This piece closes the rear of a target robot's hull against 5.56 mm rifle fire, rain and dust, and comes off as the service hatch; 60 are needed a year. Seen from behind, with x from the hull's middle and z from the ground, it covers side plates whose outer faces are at x ±235, from the floor's underside at z 105 to the deck's top at z 440, and the frame offers M10 threads at x ±214 on z 126, 280 and 417 and at x 0 on z 126 and 417; the plate is bedded on the frame in a sealant that stays soft. It carries two 22 mm sockets at (150, 285) and (150, 335) with 31 mm collars, a battery switch at (150, 212) with a 26 mm neck and two M5 screws 42 mm apart, and an M12 vent at (-120, 368), while tow eyes in the two lowest corner threads pull with up to 2.3 kN each.

It has to resist bullets and still be lifted off by one person. Wear steel of 450 HB, 6 mm thick, gives a plate of about 7.3 kg; its resistance must be shown by firing. I keep it flat, so a laser cuts the outline and every hole in one pass, and paint finishes it.

The outline is 470 x 335 mm, which covers the ends of the side plates, with 2 mm corner radii. Eight 11 mm holes leave the M10 screws 1 mm of play for the frame's tolerances. The tow eyes use two of these holes and screw into the frame, so the rope's pull goes there and the plate is only clamped.

The sockets get 22.5 mm holes, 50 mm apart, which leaves 19 mm between their collars for fingers on the caps. The switch has a 27 mm hole with a 5.5 mm hole on each side, and the vent a 13 mm hole.

The plate alone doesn't stop a bullet at these fittings: behind holes of up to 27 mm there is only a socket, the switch or the vent, and then the inside of the hull. So I ask the covers' designer for two covers of the same steel, at least 6 mm thick, on its outside, and nobody may fire at this side without them. One goes over the switch and both sockets, 60 x 170 mm inside, from z 188 to 358, and 30 mm deep, as the switch's handle stands 24 mm out. Its sides are closed but for a 4 mm drain hole in the foot, and its latched lid is hinged on the side toward the hull's middle, to open clear of the wheel. The other is fixed over the vent, 28 x 50 mm and 12 mm deep inside, and open only at its foot, 38 mm below the vent's middle.

M6 x 16 screws from inside hold the covers through six 6.6 mm holes. Four are at x 130 and 170 on z 180 and 366, above and below the sockets' nuts and the switch's body, and two are 22 mm to each side of the vent's middle. They end in blind threads in the large cover's ends and the small one's sides, which are 16 mm thick for this, so steel stays in front of every hole. Both covers are bedded in the same soft sealant as the plate, to keep rain out of the holes. They add about 2.1 kg, so the hatch comes to about 9.4 kg without its fittings, which one person still lifts. The covers' resistance, seams included, must be shown by firing too.

The model, in CadQuery:

```python
"""Rear plate, drawn lying flat: x runs from the hull's middle, y is the height from the ground, and z runs outward from the inner face."""

import cadquery as cq

CLEAR = {3: 3.4, 4: 4.5, 5: 5.5, 6: 6.6, 8: 9, 10: 11, 12: 13}
BOTH = (-1, 1)
HULL_W = 470
FLOOR_Z = 105
DECK_Z = 440
ARMOUR = 6
BAR = 30
GASKET = 2
INNER_X = HULL_W / 2 - ARMOUR
INNER_Z = FLOOR_Z + ARMOUR
FRAME_X = INNER_X - BAR / 2
LOW_Z, TOP_Z = INNER_Z + BAR / 2, DECK_Z - ARMOUR - GASKET - BAR / 2
END_SCREW_Z = 280
END_SCREWS = [(x, z) for x in (-FRAME_X, 0, FRAME_X) for z in (LOW_Z, END_SCREW_Z, TOP_Z) if x or z != END_SCREW_Z]
MAIN_SWITCH, CHARGE_SOCKET, TOW_SOCKET, VENT = (150, 212), (150, 285), (150, 335), (-120, 368)  # on the rear plate, seen from behind
PANEL_HOLE, SWITCH_HOLE, SWITCH_SCREWS = 22.5, 27, 42
SWITCH_COVER_SCREWS = [(MAIN_SWITCH[0] + s * 20, z) for s in BOTH for z in (180, 366)]  # clear of the switch's body and the sockets' nuts
VENT_COVER_SCREWS = [(VENT[0] + s * 22, VENT[1]) for s in BOTH]  # the steel covers outside are screwed on from inside


def holes(d, places):
    return cq.Workplane("XY").pushPoints(places).circle(d / 2).extrude(ARMOUR)


plate = (
    cq.Workplane("XY")
    .center(0, (FLOOR_Z + DECK_Z) / 2)
    .rect(HULL_W, DECK_Z - FLOOR_Z)
    .extrude(ARMOUR)
    .edges("|Z")
    .fillet(2)
    .cut(holes(CLEAR[10], END_SCREWS))
    .cut(holes(PANEL_HOLE, [CHARGE_SOCKET, TOW_SOCKET]))
    .cut(holes(CLEAR[12], [VENT]))
    .cut(holes(SWITCH_HOLE, [MAIN_SWITCH]))
    .cut(holes(CLEAR[5], [(MAIN_SWITCH[0] + s * SWITCH_SCREWS / 2, MAIN_SWITCH[1]) for s in BOTH]))
    .cut(holes(CLEAR[6], SWITCH_COVER_SCREWS + VENT_COVER_SCREWS))
)

result = plate
```
